When a robot's lower arm overruns its forward limit, a fin on the arm runs into this sacrificial buffer, 128 mm from the shoulder axis. The buffer stands on a flat cast ledge, 33 mm wide along the axis, and faces the fin, whose end leans about 5° to the ledge at first touch. The drive can press with 3,000 N m, which is 23 kN here, and that must not shorten it. A full-speed crash brings 520 J plus the arm's weight, to be absorbed below about 50 kN so that the castings survive. It is then knocked off and renewed. The yearly need is 400, for dusty welding cells.

A short tube that folds up on itself absorbs much energy in little length and at a fairly even force. I turn it from 6061-T6 bar as a cup: 24 mm outside, 18 inside and 28 long, with a 3 mm floor that gives a full face for gluing to the ledge. Without screws, a spent cup leaves no broken threads behind. It is powder coated.

The open rim faces the fin and has a 1 mm chamfer outside, so the fold starts there. That makes the rim the weakest section: 23 kN over π/4 × (22² − 18²) = 126 mm² is 183 MPa on average, under the alloy's 276 MPa yield. But the leaning fin touches one edge first, and 23 kN needs 23,000 / 276 = 83 mm² to bear on, two thirds of the rim. With the fin's end left as cast, the drive therefore flattens that edge by about 1 mm before enough of the rim carries, which the brief forbids. Leaning the ledge by 5° to match is not enough, for the cast end also has 1.4° of draft along the axis, which is 0.5 mm across the rim. So I ask the lower arm's designer to give the fin's end 3 mm of stock and to mill it flat in the plane of the rim at first touch, which is parallel to the ledge and passes 10 mm from the shoulder axis. The whole rim then meets it at once, and at 183 MPa the drive does not shorten the cup. The arm is still drawn with the cast end, which fails the brief, so this must be changed before cups are made. The ledge can stay as it is, and so can the cup if its first peak of force passes the test below.

I estimate 14 mm of crumpling at 45 kN, still to be tested; the hollow is 25 mm deep. The test must press with a flat face and record the first peak too: the full wall, π/4 × (24² − 18²) = 198 mm², yields only at 55 kN, so the chamfer has to start the fold before the force reaches 50 kN.

The model, in build123d, is of the cup alone, with a square rim to suit the milled fin:

```python
"""Crush cup."""

from dataclasses import dataclass
from build123d import *

LEAD = 0.6  # lead-in of seats and spigots
FLOOR = Location()


def up(frame, z):
    """The face at height z that looks along the frame's z."""
    return frame * Pos(0, 0, z)


def broken(profile):
    """A half section (r, z); a third number breaks that corner by so much."""
    points = []
    for k, (r, z, *edge) in enumerate(profile):
        ways = [(Vector(*profile[(k + step) % len(profile)][:2]) - Vector(r, z)).normalized() * edge[0] for step in (-1, 1)] if edge else [Vector()]
        points += [(r + way.X, z + way.Y) for way in ways]
    return points


def section(profile):
    return Face(Wire.make_polygon([(r, 0, z) for r, z in broken(profile)]))


def turned(*profile):
    return Solid.revolve(section(profile), 360, Axis.Z)


@dataclass
class Seat:
    """A round face or bore: all between the floor and this height above it is cut away."""
    name: str
    face: Location
    d: float
    height: float
    core: float = 0  # open so wide before this cut
    fit: bool = False  # finished to size, with a lead-in at its mouth
    spigot: float = 0  # left standing in its middle

    def solids(self):
        r, inner = self.d / 2, self.spigot / 2
        wall = [(r, self.height - LEAD), (r + LEAD, self.height)] if self.fit else [(r, self.height)]
        middle = [(inner - LEAD, self.height), (inner, self.height - LEAD)] if inner else [(0, self.height)]
        return [self.face * turned((inner, 0), (r, 0), *wall, *middle)]


def machine(features, frame=FLOOR):
    """Cuts these features, one after another, from the piece being built, which stands in this frame."""
    for feature in features:
        add([frame.inverse() * solid for solid in feature.solids()], mode=Mode.SUBTRACT, clean=False)


CRUSH_CUP = (24, 28, 3)
CUP_PROFILE = [(0, 0), (CRUSH_CUP[0] / 2, 0, 0.3), (CRUSH_CUP[0] / 2, CRUSH_CUP[1], 1), (0, CRUSH_CUP[1])]  # the fold starts at the chamfer
CUP_CUTS = [Seat("hollow", up(FLOOR, CRUSH_CUP[2]), CRUSH_CUP[0] - 2 * CRUSH_CUP[2], CRUSH_CUP[1] - CRUSH_CUP[2])]
profile = CUP_PROFILE
features = CUP_CUTS
frame = FLOOR

with BuildPart() as piece:
    revolve(section(profile), Axis.Z)
    machine(features, frame)

result = piece.part
```
